The front wheel of a rubber-track pod turns the track round and keeps it tight. It runs on the track's steel links, between two rows of guide horns 34 apart and 20 high. The track's path is set out for a wheel 180 across.

It turns on two sealed bearings, 25 x 62 x 17, whose inner faces sit 52 apart on a fixed axle. The fork's arms are 100 apart inside. The usual load is 3 kN, rising to 10 kN at full torque in reverse or in braking, and to 12 kN when a stone jams in the track, at about 310 rpm, in grit and water. Forty a year.

Steel links would soon wear an aluminium rim, so this is C45, turned from a slug, with the rim induction hardened. The bearing seats are ground after hardening, which may have moved them.

The rim is 28 wide, 3 clear of the horns on each side. The hub widens to 88 to house the bearings, and that leaves 6 to each arm. It tapers from 104 across at the rim's faces to 80 near its ends, so the horns, which reach in to a radius of 70, pass well outside it.

Each bearing goes in from its own end against a shoulder; the bore between is 50. Between hub and rim the web is cut from both sides to 10 mm, with 2 mm fillets. That saves about 1.2 kg of a heavy wheel and leaves a rim 15 thick to harden and wear.

CAD program (build123d, mm):

```python
"""Idler."""

import math
from collections import namedtuple
from build123d import *

BOTH = (-1, 1)
UP = (0, 0, 1)
DOWN = (0, 0, -1)
PITCH = {3: 0.5, 4: 0.7, 5: 0.8, 6: 1, 8: 1.25, 10: 1.5, 12: 1.75, 14: 2, 16: 2, 20: 2.5}
FITTED = {10: (11, 30, 15), 16: (17, 38, 16)}  # DIN 610 fitted bolts: the shank, the length, and how much of it is shank
FITTED_SEAT = 9
ENTRY = 0.25  # what goes in between welded plates is so much short at each end, and its bolts draw the plates in
BEARINGS = {"6205": (25, 52, 15, 33.6), "6305": (25, 62, 17, 36.6), "6003": (17, 35, 10, 22.8)}  # bore, outside, width, inner ring
SEAT_GRIP = 0.02
WHEEL_R, WHEEL_HALF, WHEEL_GAP, WHEEL_WAIST, WHEEL_SEAT = 62, 69, 38, 30, 48
IDLER_R, IDLER_RIM, IDLER_HALF, IDLER_SEAT = 90, 14, 44, 26  # of steel, with a hardened rim: it runs on the track's links
IDLER_HUB_R, IDLER_WEB_RS, IDLER_WEB_T, IDLER_WEB_FILLET = 52, (53, 75), 10, 2
ROLLER_R, ROLLER_HALF, ROLLER_WAIST, ROLLER_SEAT = 38, 66, 16, 54
AXLE_GAP = 0.2
FRAME_HALF = 112
FRAME_T = 8
FRAME_IN = FRAME_HALF - FRAME_T
STOP_D = 20
CRANK_IN = 72
ROCKER_IN = 84
TUBE_D = 38
TUBE_END_D = 35
BUSH_D = 28
PIN_D = 25
BUSH_FLANGE = 1.5
END_PLAY = 0.25
LEAD_IN = 0.5
BUSH_SEAT, BUSH_CORE, PIN_PLAY = 22, 27.5, 0.08
SPACER_D = 32
SPACER_BOSS = 38
ROLLER_SPACER_D = 22
EYE_W = 30
EYE_SLEEVE_D = 30
SLIDE_HALF = 60
ARM_T = 10
ARM_IN = SLIDE_HALF - ARM_T
BRACKET_HALF = 83
BRACKET_T = 5
LUG_T = 10
ROLLER_LUG_Y = 85
NOSE_ROLLER_R, NOSE_ROLLER_HALF = 38, 78
Bore = namedtuple("Bore", "at along d depth tap blind sink pitch ream", defaults=(False, False, 0, None, False))


def outline(corners):
    """A face with corners (x, y) or (x, y, radius)."""
    points, bends = [Vector(*c[:2]) for c in corners], []
    for k, (corner, p) in enumerate(zip(corners, points)):
        radius = corner[2] if len(corner) > 2 else 0
        back, ahead = ((q - p).normalized() for q in (points[k - 1], points[(k + 1) % len(points)]))
        half = math.radians(back.get_angle(ahead)) / 2
        bends.append([p + back * (radius / math.tan(half)), p + (back + ahead).normalized() * (radius / math.sin(half) - radius), p + ahead * (radius / math.tan(half))] if radius else [p])
    edges = []
    for bend, following in zip(bends, bends[1:] + bends[:1]):
        if len(bend) > 1:
            edges.append(Edge.make_three_point_arc(*bend))
        if (following[0] - bend[-1]).length > 1e-6:
            edges.append(Edge.make_line(bend[-1], following[0]))
    face = Face(Wire(edges))
    return face if face.normal_at().Z > 0 else -face


def turn(profile, mode=Mode.ADD):
    """Revolves a profile of (radius, z) about the z axis."""
    revolve(Plane.XZ * outline(profile), Axis.Z, mode=mode)


def mirrored(half):
    """The whole profile of a piece that is the same at both ends, from its upper half."""
    return half + [(r, -z, *rest) for r, z, *rest in reversed(half) if z]


def tapped(points, m, depth, along=DOWN, blind=False):
    return [Bore(p, along, m, depth, True, blind) for p in points]


def core_depth(bore):
    return bore.depth + (3 * PITCH[bore.d] if bore.tap else 0)


def drill(bores):
    """Cuts drilled, tapped and countersunk holes; a blind thread's core runs on and ends in the drill's point."""
    tools = []
    for b in bores:
        r = b.d / 2
        mouth = [(0, 0), (b.sink / 2, 0), (r, r - b.sink / 2)] if b.sink else [(0, 0), (r, 0)]
        floor = [(0, -b.depth)]
        if b.blind:
            core = round(b.d - PITCH[b.d], 1) / 2 if b.tap else r
            floor = [(core, -b.depth), (core, -core_depth(b))] * b.tap + [(0, -core_depth(b) - 0.6 * core)]
        tools.append(Plane(b.at, z_dir=-Vector(b.along)) * Solid.revolve(Plane.XZ * outline(mouth + [(r, -b.depth)] + floor), 360, Axis.Z))
    add(tools, mode=Mode.SUBTRACT)


Round = namedtuple("Round", "outside inside tap seat", defaults=((), None, None))


def pin(d, half, m, collar=None, fitted=True):
    """A pin with a tapped hole in each end, and perhaps a collar (diameter, half length) in the middle."""
    ends = [(d / 2 - LEAD_IN, half), (d / 2, half - LEAD_IN)]
    return Round(mirrored(ends + ([(d / 2, collar[1]), (collar[0] / 2, collar[1])] if collar else [])), tap=(m, FITTED[m][1] - 5), seat=FITTED[m][0] if fitted else None)


def sleeve(d, bore, length):
    return Round(mirrored([(d / 2 - 0.3, length / 2), (d / 2, length / 2 - 0.3)]), mirrored([(bore / 2, length / 2)]))


def bush_bore(half):
    return mirrored([(BUSH_D / 2 + LEAD_IN, half), (BUSH_D / 2, half - LEAD_IN), (BUSH_D / 2, half - BUSH_SEAT), (BUSH_CORE / 2, half - BUSH_SEAT)])


def tube(half):
    return Round(mirrored([(TUBE_END_D / 2 - LEAD_IN, half), (TUBE_END_D / 2, half - LEAD_IN), (TUBE_END_D / 2, CRANK_IN), (TUBE_D / 2, CRANK_IN)]), bush_bore(half))


def seats(bearing, seat, half, through):
    """The bore of a wheel: a bearing seat with a lead-in at each end."""
    r = (BEARINGS[bearing][1] - SEAT_GRIP) / 2
    return [(r + 1, half), (r, half - 1), (r, seat), (through / 2, seat)]


def spacer_length(inner, seat, bearing):
    return inner - seat - BEARINGS[bearing][2]


BRACKET_IN, SPACER_HALF = BRACKET_HALF - BRACKET_T, spacer_length(ROCKER_IN, WHEEL_SEAT, "6205") / 2
PIVOT_TUBE_HALF, BOGIE_TUBE_HALF = FRAME_IN - ENTRY - BUSH_FLANGE - END_PLAY, ROCKER_IN - BUSH_FLANGE - END_PLAY
ROUND = {
    "Road wheel": Round(mirrored([(WHEEL_R - 2, WHEEL_HALF), (WHEEL_R, WHEEL_HALF - 2), (WHEEL_R, WHEEL_GAP + 2), (WHEEL_R - 2, WHEEL_GAP), (WHEEL_WAIST + 8, WHEEL_GAP - 5), (WHEEL_WAIST, WHEEL_GAP - 13)]),
                        mirrored([(51, WHEEL_HALF), (48, WHEEL_HALF - 3), (36, WHEEL_HALF - 3), (34, WHEEL_HALF - 6)] + seats("6205", WHEEL_SEAT, WHEEL_HALF - 6, 44))),
    "Idler": Round(mirrored([(38, IDLER_HALF), (40, IDLER_HALF - 2), (IDLER_HUB_R, IDLER_RIM), (IDLER_R - 3, IDLER_RIM), (IDLER_R, IDLER_RIM - 3)]), mirrored(seats("6305", IDLER_SEAT, IDLER_HALF, 50))),
    "Top roller": Round(mirrored([(ROLLER_R - 2, ROLLER_HALF), (ROLLER_R, ROLLER_HALF - 2), (ROLLER_R, WHEEL_GAP + 2), (ROLLER_R - 2, WHEEL_GAP), (ROLLER_WAIST + 3, WHEEL_GAP - 2), (ROLLER_WAIST, WHEEL_GAP - 5)]),
                        mirrored(seats("6003", ROLLER_SEAT, ROLLER_HALF, 30) + [(15, ROLLER_SEAT - 2), (11.5, ROLLER_SEAT - 2)])),
    "Wheel axle": pin(25, ROCKER_IN - AXLE_GAP, 16, (30, WHEEL_SEAT)),
    "Idler axle": pin(25, ARM_IN - ENTRY - AXLE_GAP, 16, (32, IDLER_SEAT)),
    "Roller axle": pin(17, BRACKET_IN - ENTRY - AXLE_GAP, 10, (20, ROLLER_SEAT), fitted=False),
    "Wheel spacer": Round([(SPACER_BOSS / 2 - 0.5, SPACER_HALF), (SPACER_BOSS / 2, SPACER_HALF - 0.5), (SPACER_BOSS / 2, 5 - SPACER_HALF), (SPACER_D / 2, 2 - SPACER_HALF), (SPACER_D / 2, -SPACER_HALF)], mirrored([(12.6, SPACER_HALF)])),
    "Idler spacer": sleeve(SPACER_D, 25.2, spacer_length(ARM_IN - ENTRY, IDLER_SEAT, "6305")),
    "Roller spacer": sleeve(ROLLER_SPACER_D, 17.2, spacer_length(BRACKET_IN - ENTRY, ROLLER_SEAT, "6003")),
    "Pivot tube": tube(PIVOT_TUBE_HALF),
    "Bogie tube": tube(BOGIE_TUBE_HALF),
    "Pivot pin": pin(PIN_D - PIN_PLAY, FRAME_IN - ENTRY, 16),
    "Bogie pin": pin(PIN_D - PIN_PLAY, ROCKER_IN, 16),
    "Stop bar": pin(STOP_D, FRAME_IN - ENTRY, 10),
    "Eye pin": pin(PIN_D - PIN_PLAY, CRANK_IN - ENTRY, 10),
    "Eye sleeve": sleeve(EYE_SLEEVE_D, PIN_D + 0.2, CRANK_IN - ENTRY - EYE_W / 2 - END_PLAY),
    "Nose roller": Round(mirrored([(NOSE_ROLLER_R - 2, NOSE_ROLLER_HALF), (NOSE_ROLLER_R, NOSE_ROLLER_HALF - 2)]), bush_bore(NOSE_ROLLER_HALF)),
    "Nose pin": pin(PIN_D - PIN_PLAY, ROLLER_LUG_Y - LUG_T / 2 - ENTRY, 16),
}


def make_round(name):
    outside, inside, tap, seat = ROUND[name]
    top, foot = outside[0][1], outside[-1][1]
    with BuildPart() as part:
        turn(outside + (inside[::-1] if inside else [(0, foot), (0, top)]))
        if tap:
            drill(tapped([(0, 0, top)], *tap, DOWN, blind=True) + tapped([(0, 0, foot)], *tap, UP, blind=True))
        if seat:
            drill([Bore((0, 0, top), DOWN, seat, FITTED_SEAT), Bore((0, 0, foot), UP, seat, FITTED_SEAT)])
    return part.part


inner, outer = IDLER_WEB_RS
with BuildPart() as part:
    add(make_round("Idler"))
    for s in BOTH:
        turn([(inner, s * IDLER_WEB_T / 2, IDLER_WEB_FILLET), (outer, s * IDLER_WEB_T / 2, IDLER_WEB_FILLET), (outer, s * IDLER_RIM), (inner, s * IDLER_RIM)], Mode.SUBTRACT)

result = part.part
```
